A gripper hangs from a robot's tool flange on two upright blocks. This plate joins the blocks to the flange.

Datum: the flange's face and centre; x runs along the gripper.
- Flange: 160 mm outside; six M10 threads on a 125 mm circle, the first on x; a 10 mm dowel hole at (54.1, -31.3); an 80 mm recess, 8 mm deep. A loose centring ring, 13.7 mm long, fits the recess and must also centre this plate.
- Blocks: 104 x 110 mm, centred at x = ±152, each with four M10 threads at ±38 and ±40 from its centre.
- Apart from a hose tie, nothing may stand above the flange's face over the blocks.
- The hose tie needs two M5 threads at (-140, 10) and (-140, 40).
- Load: 165 kg, doubled by acceleration, so 3.2 kN.
- Every kilogram here counts against the payload. Damp food hall.
- 700 a year.

Weight at the flange is lost payload, so the plate is aluminium, 6061-T6, 20 mm thick. Half the load, 1.6 kN, acts 72 mm outside the flange's edge. That gives 115 N m, or about 14 MPa in the 120 x 20 mm section.

The plate is 420 mm long and 120 mm wide over the blocks. In the middle it swells to 184 mm. Four of the flange's screws lie 54 mm off the centre line, and a straight 120 mm plate would leave them less than 1 mm of rim.

The outline is laser-cut. All holes are then machined in one set-up, because pilot, dowel and both bolt patterns must agree. An 80 mm pilot, 6 mm deep, takes its share of the centring ring, and the other 7.7 mm enters the flange's recess. The dowel hole is reamed to 9.97 mm, so the pin stays in this plate.

The eight block screws are sunk 11 mm, below the top face, with 9 mm of plate left under their heads.

CAD program (build123d, mm):

```python
"""Adapter plate. z = 0 is its underside; its top, at z = 20, lies on the flange's face."""

import math
from collections import namedtuple
from build123d import *

UP = (0, 0, 1)
RIGHT = (0, 1, 0)
BACK = (1, 0, 0)


def facing(way, x=0, y=0, z=0):
    """The plane through (x, y, z) that looks that way."""
    return Plane((x, y, z), RIGHT if way[0] else BACK, way)


def polar(r, angle):
    return r * math.cos(math.radians(angle)), r * math.sin(math.radians(angle))


def circle_of(count, pcd, first=0):
    return [polar(pcd / 2, first + k * 360 / count) for k in range(count)]


def corners(w, h, u=0, v=0):
    return [(u + a * w / 2, v + b * h / 2) for a, b in ((-1, -1), (1, -1), (1, 1), (-1, 1))]


STOCK = 3
REAM_STOCK, REAM_RUNOUT = 0.25, 1  # the drill before a reamer is so much smaller, and in a blind hole so much deeper
PITCH = {3: 0.5, 4: 0.7, 5: 0.8, 6: 1, 8: 1.25, 10: 1.5, 12: 1.75, 16: 2, 20: 2.5, 25: 1.5, 32: 1.5, 36: 3, 40: 1.5}
CLEAR = {3: 3.4, 4: 4.5, 5: 5.5, 6: 6.6, 8: 9, 10: 11, 12: 13.5, 16: 17.5, 20: 22}
HEAD = {3: (5.5, 2.5), 4: (7, 3), 5: (8.5, 4), 6: (10, 5), 8: (13, 6), 10: (16, 8), 12: (18, 10), 16: (24, 14), 20: (30, 17)}  # ISO 4762: head, key
Bolts = namedtuple("Bolts", "points size")
TOOL_BOLTS, TOOL_DOWEL, TOOL_PILOT = Bolts(circle_of(6, 125), 10), polar(62.5, 30), 80  # ISO 9409-1-125-6-M10
PLATE_T = 20
BLOCK_X = 152
BLOCK_BOLTS = Bolts(corners(76, 80), 10)
BLOCKS_BOLTS = Bolts([(u + s * BLOCK_X, v) for s in (-1, 1) for u, v in BLOCK_BOLTS.points], 10)
TIE_AT, TIE_BOLTS = (-140, 25), Bolts([(0, -15), (0, 15)], 5)
CUTS = []


def note(kind, **sizes):
    CUTS.append(dict(kind=kind, **sizes))


def outline(points, r=0):
    """A sketch through points (u, v) or (u, v, corner radius)."""
    face = Face(Wire.make_polygon([p[:2] for p in points]))
    for p in points:
        radius = p[2] if len(p) > 2 else r
        if radius:
            face = face.fillet_2d(radius, [face.vertices().sort_by_distance((*p[:2], 0))[0]])
    return face


def rod(plane, d, z0, z1, at=(0, 0)):
    return Solid.make_cylinder(d / 2, z1 - z0, Plane(plane.location * Pos(*at, z0)))


def boss(plane, d, z0, z1, points=((0, 0),), mode=Mode.ADD):
    add([rod(plane, d, z0, z1, p) for p in points], mode=mode)


def prism(plane, sketch, z0, z1, edge=0, mode=Mode.ADD):
    """Extrudes a sketch from z0 to z1 over the plane; edge rounds both rims."""
    solid = Solid.extrude(Pos(0, 0, z0) * sketch, (0, 0, z1 - z0))
    if edge:
        rims = solid.edges().group_by(Axis.Z)
        solid = solid.fillet(edge, rims[0] + rims[-1])
    add(plane.location * solid, mode=mode)


def revolved(plane, profile, mode=Mode.ADD):
    """Revolves points (diameter, z) or (diameter, z, radius) about the plane's normal."""
    sketch = plane.location * Plane.XZ.location * outline([(p[0] / 2, *p[1:]) for p in profile])
    revolve(sketch, Axis(plane.origin, plane.z_dir), mode=mode)


def bored(plane, d, depth, fit=True, mouth=0):
    """A bore under the plane; a fit (H7) has a lead-in at its mouth, so far under the plane."""
    lead = [(d, -mouth - 0.6), (d + 1.2, -mouth), (d, -mouth)] if fit else []
    revolved(plane, [(0, -depth), (d, -depth), *lead[:2], (d + 1.2 * fit, -mouth + 0.01), (0, -mouth + 0.01)], Mode.SUBTRACT)
    note("bored", plane=plane, d=d, depth=depth, fit=fit, mouth=mouth)


def drilled(plane, points, d, depth, through=True):
    boss(plane, d, -depth - through, 1, points, Mode.SUBTRACT)
    note("drilled", plane=plane, points=points, d=d, depth=depth, through=through)


def cleared(plane, bolts, depth, sunk=0):
    """Clearance holes, counterbored so deep."""
    drilled(plane, bolts.points, CLEAR[bolts.size], depth)
    if sunk:
        d = HEAD[bolts.size][0] + 2
        boss(plane, d, -sunk, STOCK + 1, bolts.points, Mode.SUBTRACT)
        note("sunk", plane=plane, points=bolts.points, d=d, depth=sunk)


def reamed(plane, points, d, depth, through=True):
    boss(plane, d, -depth - through, 1, points, Mode.SUBTRACT)
    if not through:
        boss(plane, round(d) - REAM_STOCK, -depth - REAM_RUNOUT, 0, points, Mode.SUBTRACT)
    note("reamed", plane=plane, points=points, d=d, depth=depth, through=through)


def tapped(plane, bolts, depth, through=False):
    pitch = PITCH[bolts.size]
    core, core_depth = bolts.size - pitch, depth if through else depth + 2 * pitch
    end = [(0, -depth - 1), (bolts.size / 2, -depth - 1)] if through else [(0, -core_depth), (core / 2, -core_depth), (core / 2, -depth), (bolts.size / 2, -depth)]
    hole = Solid.revolve(Plane.XZ.location * outline(end + [(bolts.size / 2, 1), (0, 1)]), 360, Axis.Z)
    add([plane.location * Pos(*p) * hole for p in bolts.points], mode=Mode.SUBTRACT)
    note("tapped", plane=plane, points=bolts.points, d=core, depth=core_depth, through=through, size=bolts.size, thread=depth)


def shifted(bolts, u, v):
    return Bolts([(a + u, b + v) for a, b in bolts.points], bolts.size)


def plate(sketch, t, holes=(), plane=Plane.XY):
    """A flat blank on the plane, with the holes (sketches) that the laser cuts."""
    blank = sketch.cut(*holes).faces()[0] if holes else sketch
    prism(plane, blank, 0, t)
    note("panel", plane=plane, sketch=blank, t=t, length=0, angle=0, span=None)


top = facing(UP, z=PLATE_T)
half = [(210, -60, 6), (210, 60, 6), (85, 60, 20), (45, 92, 40), (-45, 92, 40), (-85, 60, 20)]
with BuildPart() as part:
    plate(outline(half + [(-u, -v, r) for u, v, r in half]), PLATE_T)
    bored(top, TOOL_PILOT, 6)
    cleared(top, TOOL_BOLTS, PLATE_T)
    cleared(top, BLOCKS_BOLTS, PLATE_T, sunk=11)
    tapped(top, shifted(TIE_BOLTS, *TIE_AT), 10)
    reamed(top, [(TOOL_DOWEL[0], -TOOL_DOWEL[1])], 9.97, PLATE_T)

result = part.part
```
